The ring round a thruster's propeller must add thrust both ahead and astern. Sizes in mm along the shaft from the ring's inlet lip.
- Propeller: 246 across, blades from 40.5 to 86.5. It must never touch, from 30 °C at the surface to 2 °C at 2,500 m, and should come out through the outlet.
- Four struts on the diagonals, 12 across. Their axes start at radius 98, 4.5 before the lip, and lean 30° from square toward the outlet. Each tube ends 38.6 from there, just short of the ring.
- A steel sleeve 8.95 across goes through the ring at each strut, and takes the screw's squeeze over a 12.1 grip.
- The ring's own thrust: 440 N.
- Room: 330 across; as light as it can be.
- It will be knocked on deck.
- 300 a year.

HDPE is tough, light and takes up no water, and at this volume a ring can be turned without a mould. It weighs about 1.1 kg, where aluminium would weigh nearly three times that.

Its drawback is shrinkage. From 20 to 2 °C the radius loses about 124 × 18 × 0.00015 = 0.3 mm, and pressure takes more. The throat is therefore 248.5 mm, a gap of 1.2 mm a side. About 0.5 mm should remain at depth, which is to be tested.

Both ends flare, so water enters smoothly either way. The bore is narrowest at the throat, so the propeller can leave through the outlet. The ring is 124 mm long and 299 mm across its rounded lip.

Behind the lip the wall runs straight for 19 mm, 12 mm thick and square to the struts, so sleeves and tubes meet it flat. Each 9 mm hole carries 110 N, about 1 MPa on the plastic.

The part in CadQuery (millimetres):

```python
"""Nozzle. z = 0 on the inlet's lip. Polyethylene takes up no water; the tip gap leaves it room to shrink in the cold and at depth."""

import math
import cadquery as cq

LIP_X, LIP_Y, LIP_R = 167.5, 143.5, 6  # the inlet's round lip, as thick as the nozzle's wall
LAND_L = 19  # the straight flare that the struts bear on
INLET_ARCS, THROAT_L, OUTLET_ARC = [(18, 20), (160, 10)], 21.5, (104, 27)  # radius and angle; the throat is 248.5 across
WAIST_R, TAIL_R = 30, 4
STRUTS = 4
STRUT_X = 157
STRUT_LEAN = 30
KNEE_R = 98
SPIGOT_D = 9
SLEEVE_GRIP = 12.1
DIAGONALS = [45 + 360 * k / STRUTS for k in range(STRUTS)]  # the struts' angles round the shaft
LEAN = cq.Vector(math.cos(math.radians(STRUT_LEAN)), math.sin(math.radians(STRUT_LEAN)))  # a strut's outer leg, as (radial, along)
NOZZLE_SEAT = (cq.Vector(LIP_Y, LIP_X) - cq.Vector(KNEE_R, STRUT_X)).dot(LEAN) + LIP_R  # from a strut's knee to the nozzle's outside
TUBE_L = NOZZLE_SEAT - SLEEVE_GRIP
NOZZLE_X = LIP_X - LIP_R


def arc_end(start, heading, radius, angle):
    """End of an arc that leaves start at the heading and turns clockwise through the angle."""
    a, b = math.radians(heading), math.radians(heading - angle)
    return start + cq.Vector(math.sin(a) - math.sin(b), math.cos(b) - math.cos(a)) * radius


def nozzle_section():
    """Radius across and length up, from the inlet's lip: both ends flare, for thrust both ways."""
    lip, down = cq.Vector(LIP_Y, LIP_R), cq.Vector(-LEAN.y, LEAN.x)
    inside, outside = lip - LEAN * LIP_R, lip + LEAN * LIP_R
    point, heading = inside + down * LAND_L, 90 + STRUT_LEAN
    land = outside + down * LAND_L
    waist = arc_end(land, heading, WAIST_R, STRUT_LEAN)

    section = cq.Workplane("XZ").moveTo(inside.x, inside.y).lineTo(point.x, point.y)
    for radius, angle in INLET_ARCS:
        point = arc_end(point, heading, radius, angle)
        heading -= angle
        section = section.tangentArcPoint(point, relative=False)
    throat = point + cq.Vector(0, THROAT_L)
    outlet = arc_end(throat, 90, *OUTLET_ARC)
    turn = math.radians(OUTLET_ARC[1])
    tail = outlet + cq.Vector(math.cos(turn), -math.sin(turn)) * TAIL_R
    back_r = ((tail - waist).Length ** 2 - TAIL_R**2) / (2 * (tail.x - waist.x + TAIL_R))
    back = tail + (waist + cq.Vector(back_r, 0) - tail).normalized() * TAIL_R
    return (
        section.lineTo(throat.x, throat.y)
        .tangentArcPoint(outlet, relative=False)
        .tangentArcPoint(back, relative=False)
        .tangentArcPoint(waist, relative=False)
        .tangentArcPoint(land, relative=False)
        .lineTo(outside.x, outside.y)
        .threePointArc(lip - down * LIP_R, inside)
        .close()
    )


nozzle = nozzle_section().revolve(360, (0, 0, 0), (0, 1, 0))
spigot = (
    cq.Workplane(cq.Plane((KNEE_R, 0, STRUT_X - NOZZLE_X), (0, 1, 0), (LEAN.x, 0, LEAN.y)))
    .circle(SPIGOT_D / 2)
    .extrude(TUBE_L + 3 * LIP_R)
)
for diagonal in DIAGONALS:
    nozzle = nozzle.cut(spigot.rotate((0, 0, 0), (0, 0, 1), diagonal))

result = nozzle
```
